Two equal walls carry the loudspeaker's roof on a small robot, and also serve as the mounting for its circuit boards.

Heights count from the deck strip's upper face, which may be recessed 1.2 mm. The roof's underside is 57.8 mm up at the wall's middle and falls 3.7° towards the rear. The roof is 26 mm deep, front to rear, but its rounded end leaves only about 22 mm over one of the walls. Boards are held by strips of foam tape 24 mm long that run front to rear, and the largest board that needs backing over its full length is 30 mm long. The walls' centre planes are 9 mm apart. Between them must fit 2 mm of tape, a 1 mm board and parts 3 mm high.

The loudspeaker weighs 132 g. When someone lifts the robot by it, one wall may be pulled with 11 N. Four walls a year.

Tape, board and parts need 6 mm between walls whose middles are 9 mm apart, so each wall is 3 mm thick. A width of 30 mm backs the 30 mm board fully and gives the 24 mm tapes room at both ends.

Flat beech stock is sawn to 58.3 mm at the middle. That is 57.8 mm to the roof, plus 1.2 mm in the deck's recess, less 0.7 mm for a bed of hot glue. The bed takes up small errors between the two walls.

The top is sawn to the roof's 3.7°, which makes the rear edge 1.9 mm shorter than the front. With a square top the glue would be thick at one end and squeezed out at the other. Under the roof's rounded end there is still about 65 mm² of glue, so an 11 N pull gives 0.17 MPa on average.

The model, in build123d:

```python
"""Divider: one of the two equal walls. X runs across the robot, Y to the rear and Z up.
The origin is the middle of the wall's foot, on the floor of the recess, 1.2 mm below the deck strip's upper face."""

from math import asin, degrees, radians, sin, tan
from build123d import *

# The robot's tracks, axle and gearboxes set the deck's height and slope, and the wall's length follows from these
PITCH = 13.7
TREAD_H = 5
PIN_D = 1.6
PIN_LOOSE = 2
LOOSE_AT = PITCH - 0.1  # from one pin hole to the other in a track link
RUN_PITCH = LOOSE_AT + (PIN_LOOSE - PIN_D) / 2  # from pin to pin in a taut track, with the play in the wider hole
SEAT_R = 17.85  # from a track wheel's middle to the middles of the pins round it
WRAP = 2 * asin(RUN_PITCH / 2 / SEAT_R)  # radians from pin to pin round a wheel
AXLE_Z = SEAT_R * sin(1.5 * WRAP) + TREAD_H
WHEELBASE = 83.3  # from the front axle to the rear wheels' shafts
AXLE_D = 6
BOX_H = 22.5
STRIP_T = 4
SEAT_DEPTH = 0.8
DECK_UNDER = AXLE_D / 2 - SEAT_DEPTH
DECK_MID = DECK_UNDER + STRIP_T
SLOPE = degrees(asin((BOX_H - AXLE_D) / 2 / WHEELBASE))  # axle and gearboxes lie under the same strips
DECK = Pos(0, 0, AXLE_Z) * Rot(SLOPE, 0, 0)
HOUSING_DEPTH = 1.2
DIVIDER_W = 30
DIVIDER_T = 3
TOWER_FRONT = 51.5
ROOF_T = 1.5
ROOF_BED, SPEAKER_BED = 0.7, 0.8  # hot glue under the roof and on it
POST_FOOT = DECK_MID - HOUSING_DEPTH
SPEAKER_AT, SPEAKER_TILT = (0, 63.8, 94.3), 2
ROOF_FALL = SLOPE - SPEAKER_TILT  # the roof lies square under the speaker, so the posts' tops fall towards the rear


def point(place, x=0, y=0, z=0):
    return (place * Pos(x, y, z)).position


ROOF = Pos(SPEAKER_AT) * Rot(SPEAKER_TILT, 0, 0) * Pos(0, 0, -SPEAKER_BED)  # its top face


def under_roof(y):
    """Length of a post from the floor of its housing to the roof's underside, at a place along the deck."""
    middle = point(DECK.inverse() * ROOF, z=-ROOF_T)
    return middle.Z - (y - middle.Y) * tan(radians(ROOF_FALL)) - POST_FOOT


def profile(points, plane=Plane.XZ, radius=0):
    """A closed outline; on Plane.YZ, points are (place to the rear, height)."""
    with BuildSketch(plane) as outline:
        with BuildLine():
            Polyline(*points, close=True)
        make_face()
        if radius:
            fillet(outline.vertices(), radius)
    return outline.sketch


DIVIDER_L = under_roof(TOWER_FRONT + DIVIDER_W / 2) - ROOF_BED
length = DIVIDER_L
mitre = 0
width = DIVIDER_T
thick = DIVIDER_W
top = -ROOF_FALL

foot_rise, top_rise = (thick / 2 * tan(radians(angle)) for angle in (mitre, top))
with BuildPart() as part:
    extrude(profile([(-thick / 2, -foot_rise), (thick / 2, foot_rise), (thick / 2, length + top_rise), (-thick / 2, length - top_rise)], Plane.YZ), width / 2, both=True)

result = part.part
```
